This is the shoulder joint of a hydraulic arm on an underwater vehicle. It is fixed to a shaft that rolls the arm, and the upper arm swings on it through 81°.

Datum: the swing axis, z; y points back along the shaft, x to the side the arm swings toward.

- Upper arm: two plates 50 mm apart, on a 14 mm pin along z.
- Shaft: 30 mm diameter, 38 mm long, with a shoulder at y 67. An M8 cross bolt along x passes it at y 55. Torque up to 173 N m, when the roll cylinder's relief valve opens.
- Swing cylinder: pushes with up to 3140 N, when its relief valve opens. Its rod eye is 12 mm thick and turns on a shoulder screw (8 mm shank 30 mm long, then 11 mm of M6), 50 mm from the swing axis at 35° from x toward y. The rod leads forward from there.
- Sea water to 1000 m.
- 30 a year.

Three axes meet here, so I mill one aluminium block rather than join pieces, and anodise it. It is 49.4 mm high, which leaves 0.3 mm to each plate.

The shaft's bore is 40 mm deep and ends 27 mm from the swing axis, so 20 mm of metal stay between it and the 14 mm pin. The body is 44 mm wide there, with 7 mm of wall each side of the bore. The cross bolt carries the torque: 173 N m over 30 mm is 5770 N, or 103 MPa on 8 × 7 mm of wall.

The cylinder's lug is part of the same block. A disc cuts a 12.6 mm slot for the eye, open toward the front so that the rod can swing. The cheeks are 18.4 mm thick. The shoulder screw's head is sunk, so the plates pass over it, and its shank seats on a step in the far cheek, with 13.4 mm left for the thread.

The model, in build123d:

```python
"""Yoke."""

from functools import cache
from math import acos, cos, radians, sin, tan
from build123d import *

UP = (0, 0, 1)
DOWN = (0, 0, -1)
STARBOARD = (-1, 0, 0)
FORE = (0, -1, 0)
CUT = Mode.SUBTRACT
JOURNAL_D = 30
GAP = 50
PIN_D = 14
SWING_LUG = (50, 35)
YOKE_BACK, YOKE_BOLT_Y, EYE_T = 67, 55, 12
EYE_PIN, EYE_PIN_SEAT, EYE_PIN_Z = (8, 30, 6, 11), (13.5, 6.2), 18.7


def outline(points):
    """A face inside the points (x, y); a third number rounds that corner."""
    corners = [Vector(*p[:2]) for p in points]
    bends = []
    for k, point in enumerate(points):
        here, radius = corners[k], point[2] if len(point) > 2 else 0
        back, on = (corners[k - 1] - here).normalized(), (corners[(k + 1) % len(points)] - here).normalized()
        half = acos(max(-1, min(1, back.dot(on)))) / 2
        leg = radius / tan(half)
        bends.append([here + back * leg, here + (back + on).normalized() * (radius / sin(half) - radius), here + on * leg] if radius else [here])
    edges = []
    for bend, following in zip(bends, bends[1:] + bends[:1]):
        if len(bend) == 3:
            edges.append(Edge.make_three_point_arc(*bend))
        if (following[0] - bend[-1]).length > 1e-6:
            edges.append(Edge.make_line(bend[-1], following[0]))
    return Face(Wire(edges))


def rectangle(x0, x1, y0, y1, radius=0):
    return [(x0, y0, radius), (x1, y0, radius), (x1, y1, radius), (x0, y1, radius)]


def polar(radius, angle):
    return radius * cos(radians(angle)), radius * sin(radians(angle))


def at(origin, z=UP, x=None):
    return Location(Plane(origin=origin, z_dir=z, x_dir=x))


def pad(points, start, end, plane=Plane.XY, mode=Mode.ADD):
    extrude(plane.offset(start) * outline(points), end - start, dir=plane.z_dir, mode=mode)


def sink(mouths, way, profile):
    tool = Solid.revolve(Plane.XZ * outline([(0, 0), *profile]), 360, Axis.Z)
    add([tool.moved(at(mouth, way)) for mouth in mouths], mode=CUT)


def drill(mouths, way, diameter, depth, seat=None, point=False):
    """Plain holes; seat: a counterbore's diameter and depth; point: blind, ending in the drill's cone."""
    r = diameter / 2
    mouth = [(seat[0] / 2, 0), (seat[0] / 2, seat[1]), (r, seat[1])] if seat else [(r, 0)]
    sink(mouths, way, [*mouth, (r, depth), (0, depth + point * r * tan(radians(31)))])


def eye_pin_hole(point, half):
    """Through a fork of this half thickness."""
    drill([(*point, half)], DOWN, EYE_PIN[0], half - EYE_PIN_Z + EYE_PIN[1], EYE_PIN_SEAT)
    drill([(*point, half)], DOWN, EYE_PIN[2], 2 * half)


@cache
def make_yoke():
    """About the swing axis; the shoulder shaft enters from +y."""
    lug, half = polar(*SWING_LUG), GAP / 2 - 0.3
    with BuildPart() as p:
        pad([(-22, YOKE_BACK), (-22, -20, 19), (16, -20, 16), (lug[0] + 17, lug[1] + 10, 9), (22, lug[1] + 11, 6.5), (22, YOKE_BACK)], -half, half)
        pad(rectangle(22, 80, -30, 80), -EYE_T / 2 - 0.3, EYE_T / 2 + 0.3, mode=CUT)
        drill([(0, 0, half)], DOWN, PIN_D, GAP)
        eye_pin_hole(lug, half)
        drill([(0, YOKE_BACK, 0)], FORE, JOURNAL_D, 40)
        drill([(22, YOKE_BOLT_Y, 0)], STARBOARD, 8.1, 44)
    return p.part


result = make_yoke()
```
